- Lever of the left cheek of a horse bit; 400 a year.
- Datum: bar axis, on the upright swivel axis. Heights are from there.
- It turns in a sleeve of 8.4 mm bore and 46.5 mm length, and is pushed up through it from below. Stop beads at ±24 mm keep the sleeve in place.
- Headstall ring: 28 mm opening, 5 mm wire, centre 62 mm up on the axis, welded to the upper end.
- Rein ring: 26 mm opening, 5 mm wire, centre 102.4 mm down and 64.4 mm to the rear, welded to the lower end.
- A brace of 8 mm rod is welded on at +31.5 mm, and alongside from −24 to about −46 mm.
- Sixteen studs on the outer face: 3.6 mm heads, stems 2.08 mm by 2 mm, pressed in.
- Load: 150 N at the rein ring at any rearward angle, 293 N at the headstall ring.
- Wet, rinsed, always bright.

Annealed 2205 duplex stainless rod of 8 mm, ground to size, stays bright, fits the bore with 0.4 mm of play and bends cold without dies. It springs back more than 304, so the bends are set on a trial piece. ER309L or ER2209 filler joins it to the 304 brace and rings, and it cools below 150 °C between passes.

The top 67 mm is straight, from +43 to −24 mm, so the rod can pass up the sleeve and turn in it. Below, it sweeps back 35 degrees on a 50 mm radius and 18 degrees on 130 mm, then runs straight for 16 mm to the rein ring. Both ends have 0.8 mm chamfers for the ring welds.

Each stud gets a 3.8 mm spot face, 0.6 mm deep, and a 2 mm hole, 3 mm deep from the rod's surface. Three sit above the sleeve and thirteen below; none lies in the bearing. The holes are near the neutral axis for a rearward pull.

The weak place is the end of the brace's lower weld. A pull square to the upper shank gives 150 × 56/50.3 = 167 MPa. At the worst angle the lever is 82 mm and the stress 244 MPa. Beside a weld 304 yields at 205 MPa, which is 39 MPa short, and a 9 mm rod doesn't enter the 8.4 mm bore. That is why the rod is 2205: it yields at 450 MPa or more as annealed, with no cold-drawn strength for the weld to take away. That is 450/244 = 1.8 times the stress.

The part in FreeCAD (millimetres):

```python
"""Left shank, drawn flat: heights run along Y from the bar axis, the rear is +X and the outer face is +Z."""

import math

import FreeCAD as App
import Part
from FreeCAD import Vector

ROD_D, ROD_CHAMFER = 8, 0.8  # annealed 2205 duplex: 304 would yield beside the brace's lower weld
SHANK_TOP, SHANK_STRAIGHT, SHANK_FOOT = 43, 67, 16
SHANK_BENDS = [(35, 50), (18, 130)]  # angle, radius
SEAT_D, SEAT_DEPTH, HOLE_D, HOLE_DEPTH = 3.8, 0.6, 2, 3  # each stud's spot face, and the hole that the stud is pressed into
UPPER_DOTS = (3.8, 6.3, 3)
LOWER_DOTS = (73, 6.5, 13)


def on_bend(start, heading, turned, radius):
    """Point where a bend that begins at start has turned to a new heading."""
    return start + Vector(
        radius * (math.sin(turned) - math.sin(heading)),
        radius * (math.cos(heading) - math.cos(turned)),
        0,
    )


top = Vector(0, SHANK_TOP, 0)
end = top - Vector(0, SHANK_STRAIGHT, 0)
shank_line = [Part.LineSegment(top, end).toShape()]
heading = math.radians(-90)
for angle, radius in SHANK_BENDS:
    turned = heading + math.radians(angle)
    middle = on_bend(end, heading, (heading + turned) / 2, radius)
    bend_end = on_bend(end, heading, turned, radius)
    shank_line.append(Part.Arc(end, middle, bend_end).toShape())
    end = bend_end
    heading = turned
foot = end + Vector(SHANK_FOOT * math.cos(heading), SHANK_FOOT * math.sin(heading), 0)
shank_line.append(Part.LineSegment(end, foot).toShape())
SHANK = Part.Wire(shank_line)


def along(path, first, pitch, count):
    """Points on a rod's centre line, evenly spaced."""
    points = []
    for k in range(count):
        distance = first + k * pitch
        for edge in path:
            if distance <= edge.Length:
                points.append(edge.valueAt(edge.getParameterByLength(distance)))
                break
            distance -= edge.Length
    return points


SHANK_SEATS = along(shank_line, *UPPER_DOTS) + along(shank_line, *LOWER_DOTS)

profile = Part.Wire(Part.Circle(top, Vector(0, -1, 0), ROD_D / 2).toShape())
rod = SHANK.makePipeShell([profile], True, False, 1)
end_edges = [e for f in rod.Faces if isinstance(f.Surface, Part.Plane) for e in f.Edges]
rod = rod.makeChamfer(ROD_CHAMFER, end_edges)


def drills(diameter, depth):
    """Cylinders that reach depth below the rod's outer face at every seat."""
    return [
        Part.makeCylinder(diameter / 2, 2 * depth, Vector(p.x, p.y, ROD_D / 2 - depth))
        for p in SHANK_SEATS
    ]


dotted = rod.cut(drills(SEAT_D, SEAT_DEPTH))
dotted = dotted.cut(drills(HOLE_D, HOLE_DEPTH))

result = dotted
Part.show(result)
```
